A servo motor must be bolted to a planetary gearbox whose clamping hub grips the motor's shaft. This part joins their flanges. Datum: the gearbox's face and axis.
- Gearbox: pilot 80 mm, 4 proud; four M8 threads, 15 deep, on a 100 mm circle.
- Hub: 60 mm across, reaching out 66 mm. Its bore is open from 13 mm outward. An M8 clamp screw with a 6 mm key sits 50 mm out and 22.5 mm left of the axis, seen from the motor, and is turned from below. Its head stands out of the hub and swings 32 mm from the axis.
- Motor: pilot 130 mm, less than 5 long; four M10 on a 165 mm circle; shaft 32 x 58.
- Motor torque 65 N m peak; mass 30 kg, centred 150 mm from its flange.
- The motor can be fitted and removed on site, and the key's way must be closed against dust.
- We need 200 a year.

The shaft and hub settle the length. At 77 mm between faces the shaft ends 19 mm from the gearbox, clear of the bore's floor at 13, and 47 mm of it lie in the hub. The hub's end stays 11 mm from the motor's face.

Both pilots and the key's way are cut into one block of 6061-T6, 140 square, milled from the gearbox side first. The M10 circle needs the corners of a square; a round body would have to be much larger.

The bore is 68, which leaves 4 mm round the hub and 2 mm outside the clamp screw's head. The M8 heads are sunk 40 mm below the motor's face, so M8 x 50 screws reach 13 mm into the gearbox and stay out of the motor's way.

A 7.5 mm hole from below lets the 6 mm key reach the clamp screw. Its mouth is opened to 10 mm for a push-in plug.

CAD program (build123d, mm):

```python
"""Motor adapter. z = 0 is the gearbox's face, and z runs along the axis to the motor; in service +x points up, so the key comes from -x."""

import math
from build123d import *

THREAD = {4: (0.7, 3.3, 4.5, 7, 8, 3), 5: (0.8, 4.2, 5.5, 8.5, 10, 4), 6: (1, 5, 6.6, 10, 11, 5), 8: (1.25, 6.8, 9, 13, 14, 6), 10: (1.5, 8.5, 11, 16, 18, 8)}
LEAD_IN = 0.5
GREASE_D = 10
GEAR_PILOT = (80, 4)
GEAR_PCD = 100
GEAR_RECESS = 4.5
ADAPTER_W, ADAPTER_L, ADAPTER_CORNER, ADAPTER_BORE, ADAPTER_SINK = 140, 77, 6, 68, 40
MOTOR_PILOT = (130, 5)
MOTOR_PCD = 165
MOTOR_THREAD = 20
ADAPTER_DISH = (118, 12)
INPUT_SCREW = (6, 22.5)
PLUG_Z = 50
PLUG_SEAT = 6
KEY_HOLE = 7.5
DOWN = (0, 0, -1)
UP = (0, 0, 1)
RIGHT = (1, 0, 0)


def tan(degrees):
    return math.tan(math.radians(degrees))


def around(diameter, count=4, first=45):
    """Points on a bolt circle."""
    turns = [math.radians(first + 360 * i / count) for i in range(count)]
    return [(diameter / 2 * math.cos(t), diameter / 2 * math.sin(t)) for t in turns]


def both_sides(half):
    """A symmetric outline from its right half; a corner is (x, z) or (x, z, radius)."""
    return half + [(-p[0], *p[1:]) for p in reversed(half)]


def section(outline, voids=(), ports=()):
    """A sketch from an outline with rounded corners, less its chambers and round ports (x, z, diameter)."""
    with BuildSketch() as sketch:
        for corners, mode in [(outline, Mode.ADD), *((void, Mode.SUBTRACT) for void in voids)]:
            with BuildLine():
                FilletPolyline(*[p[:2] for p in corners], radius=[p[2] if len(p) > 2 else 0 for p in corners], close=True)
            make_face(mode=mode)
        for x, z, d in ports:
            with Locations((x, z)):
                Circle(d / 2, mode=Mode.SUBTRACT)
    return sketch.sketch


def half_section(contour):
    """The sketch of a round piece, from (diameter, z) corners, to revolve about z."""
    with BuildSketch(Plane.XZ) as sketch:
        with BuildLine():
            Polyline(*[(d / 2, z) for d, z in contour], close=True)
        make_face()
    return sketch.sketch


def facing(point, way):
    """A place whose -z points along way: the mouth of a hole, or the seat of a screw's head."""
    return Plane(point, z_dir=-Vector(way)).location


def holes(points, way, steps):
    """Cuts a hole of (diameter, depth) steps at each point."""
    cutter = Solid.revolve(half_section([(0, 0), *((d, -depth) for d, depth in steps), *([(0, -steps[-1][1])] if steps[-1][0] else [])]).face(), 360, Axis.Z)
    with Locations(*[facing(p, way) for p in points]):
        add(cutter, mode=Mode.SUBTRACT)


def plain(d, depth):
    return [(d, 0), (d, depth)]


def pointed(d, depth):
    return [(d, depth), (0, depth + d / 2 / tan(59))]


def counterbored(size, sink, depth):
    return [*plain(THREAD[size][4], sink), (THREAD[size][2], sink), (THREAD[size][2], depth)]


def drilled_depth(size, thread):
    return math.ceil(thread + 3 * THREAD[size][0])


def tapped(size, thread):
    return [*plain(size, thread), (THREAD[size][1], thread), *pointed(THREAD[size][1], drilled_depth(size, thread))]


def bored(d, depth):
    return [(d + 2 * LEAD_IN, 0), (d, LEAD_IN), (d, depth)]


PLUG_AT = (-ADAPTER_W / 2, INPUT_SCREW[1], PLUG_Z)  # a key reaches the motor clamp from below


def adapter_outline():
    a, b = ADAPTER_W / 2, ADAPTER_W / 2 - ADAPTER_CORNER
    return both_sides([(b, -a), (a, -b), (a, b), (b, a)])


with BuildPart() as adapter:
    extrude(section(adapter_outline()), ADAPTER_L, dir=UP)
    holes([(0, 0, 0)], UP, bored(GEAR_PILOT[0], GEAR_RECESS))
    holes([(0, 0, ADAPTER_L)], DOWN, [*bored(*MOTOR_PILOT), (ADAPTER_DISH[0], MOTOR_PILOT[1]), ADAPTER_DISH, (ADAPTER_BORE, ADAPTER_DISH[1]), (ADAPTER_BORE, ADAPTER_L)])
    holes([(x, y, ADAPTER_L) for x, y in around(GEAR_PCD)], DOWN, counterbored(8, ADAPTER_SINK, ADAPTER_L))
    holes([(x, y, ADAPTER_L) for x, y in around(MOTOR_PCD)], DOWN, tapped(10, MOTOR_THREAD))
    holes([PLUG_AT], RIGHT, [(GREASE_D, 0), *pointed(GREASE_D, PLUG_SEAT)])
    holes([PLUG_AT], RIGHT, plain(KEY_HOLE, ADAPTER_W / 2))

result = adapter.part
```
